- Housing for the left camera on a rover's pan and tilt head; tilts 45° up and down.
- Datum: tilt axis, with the pod's middle 134 mm from the head's centre. The head's side face is at 70 mm.
- Turns with a 12 mm shaft on the tilt axis. A lip seal against the head needs a round 44 mm seat.
- Camera: body 50 x 56 mm, from 48 mm behind the axis to 78 mm ahead with its lens. Two M4 threads in its outer side, 38 mm ahead of and behind the axis.
- Front: a 3 mm window plate with a 66 mm opening, held by 3.5 mm tapping screws 44 mm above and below the middle.
- Keep within 160 mm of the tilt axis.
- Sun, snow, -40 °C; 2 a year.

Two pods a year do not pay for a mould, so this one is printed in ASA, which stands sunlight, and painted.

The shell is 98 x 106 mm with 3 mm walls and large round corners. It prints on its closed back, mouth up; only the hub needs support. Above the window the wall runs on as a visor, 24 mm deep at the top, against snow and low sun.

On the head's side a 44 mm hub reaches to 1 mm from the head. It gives the seal its seat and takes the shaft in a 12.1 mm bore. Printed threads would strip, so the set screw works in a square steel nut, slid into a pocket from the hub's end. The screw's 6.6 mm hole lies outside the seal and the pocket opens inside it, so through an open hole meltwater would seep past screw and nut to the head's bearing and freeze there. Once the screw is tight, the 4 mm of hole above it is therefore filled with silicone sealant, which has to be picked out before the screw can be loosened.

A rib on the outer wall bears against the camera, and two screws pass through it. Two more ribs take the window plate's screws.

The part in FreeCAD (millimetres):

```python
"""Left camera pod. The origin lies on the tilt axis in the pod's middle; x points away from the head, y up and z forward."""

import FreeCAD as App
import Part
from FreeCAD import Vector


def grid(xs, ys):
    return [(x, y) for x in xs for y in ys]


def about(half, centre=0):
    return centre - half, centre + half


BOTH = (-1, 1)
CLEAR = {3: 3.4, 4: 4.5, 5: 5.5, 6: 6.6, 8: 9, 10: 11, 12: 13.5}
TAPPING_CORE = 2.8
HEAD = (124, 140)
SHAFT_D = 12
POD = (98, 106)
POD_Y = 134
POD_ENDS = (-92, 88)
POD_WALL = 3
VISOR = 24
BEZEL_T = 3
BEZEL_SCREWS = grid([0], about(44))
POD_NUT, POD_NUT_RS, POD_NUT_Y = 10, (9, 14), HEAD[1] / 2 + 8  # a square nut in a pocket takes each pod's set screw
POD_HUB_D = 44
MODULE_HALF = 25
MODULE_SCREWS = grid([0], about(38))  # in each pod's outer side


def end_pad(points, xs):
    """An outline in y and z, drawn out along x."""
    corners = [Vector(xs[0], y, z) for y, z in points]
    face = Part.Face(Part.makePolygon(corners + corners[:1]))
    return face.extrude(Vector(xs[1] - xs[0], 0, 0))


def block(xs, ys, zs, r=0):
    """A box. Its edges along z take the radius r."""
    box = Part.makeBox(xs[1] - xs[0], ys[1] - ys[0], zs[1] - zs[0], Vector(xs[0], ys[0], zs[0]))
    if r:
        box = box.makeFillet(r, [e for e in box.Edges if e.BoundBox.ZLength > (zs[1] - zs[0]) / 2])
    return box


def bosses(d, centres, zs):
    return [Part.makeCylinder(d / 2, zs[1] - zs[0], Vector(x, y, zs[0])) for x, y in centres]


def side_bosses(d, centres, ys):
    return [Part.makeCylinder(d / 2, ys[1] - ys[0], Vector(x, ys[0], z), Vector(0, 1, 0)) for x, z in centres]


def end_bosses(d, centres, xs):
    return [Part.makeCylinder(d / 2, xs[1] - xs[0], Vector(xs[0], y, z), Vector(1, 0, 0)) for y, z in centres]


def pod_block(inset, zs):
    return block(about(POD[0] / 2 - inset), about(POD[1] / 2 - inset), zs, 40 - inset)


s = 1

(rear, front), top = POD_ENDS, POD[1] / 2
hub = sorted((-s * (POD_Y - HEAD[1] / 2 - 1), -s * 30))

pod = pod_block(0, (rear, front + VISOR))
pod = pod.makeChamfer(3, [e for e in pod.Edges if abs(e.CenterOfMass.z - rear) < 1e-4])
pod = pod.fuse(end_bosses(POD_HUB_D, [(0, 0)], hub)).removeSplitter()
pod = pod.cut(pod_block(POD_WALL, (rear + POD_WALL + 1, front + VISOR)))
pod = pod.cut(end_pad([(-top, front), (-10, front), (top, front + VISOR), (-top, front + VISOR)], about(POD[0])))

ribs = [block(about(7), sorted((k * 39, k * (top - 1))), (rear + POD_WALL, front - BEZEL_T)) for k in BOTH]  # ribs for the screws
pod = pod.fuse(ribs).removeSplitter()
pod = pod.cut(bosses(TAPPING_CORE, BEZEL_SCREWS, (front - 16, front - BEZEL_T)))
pod = pod.cut(end_bosses(SHAFT_D + 0.1, [(0, 0)], hub))
pod = pod.cut(side_bosses(CLEAR[6], [(-s * (POD_Y - POD_NUT_Y), 0)], (0, POD_HUB_D / 2)))  # filled with silicone sealant above the tightened set screw
pod = pod.cut(block(sorted((-s * (POD_Y - POD_NUT_Y - POD_NUT / 2), -s * POD_Y)), (POD_NUT_RS[0] - 0.3, POD_NUT_RS[1]), about(POD_NUT / 2 + 0.15)))

seat = block(sorted((s * MODULE_HALF, s * (POD[0] / 2 - 1))), about(5), (rear + POD_WALL, 46))  # the camera's seat
pod = pod.fuse(seat).removeSplitter()
pod = pod.cut(end_bosses(CLEAR[4], MODULE_SCREWS, sorted((s * MODULE_HALF, s * POD[0] / 2))))

result = pod.removeSplitter()
Part.show(result)
```
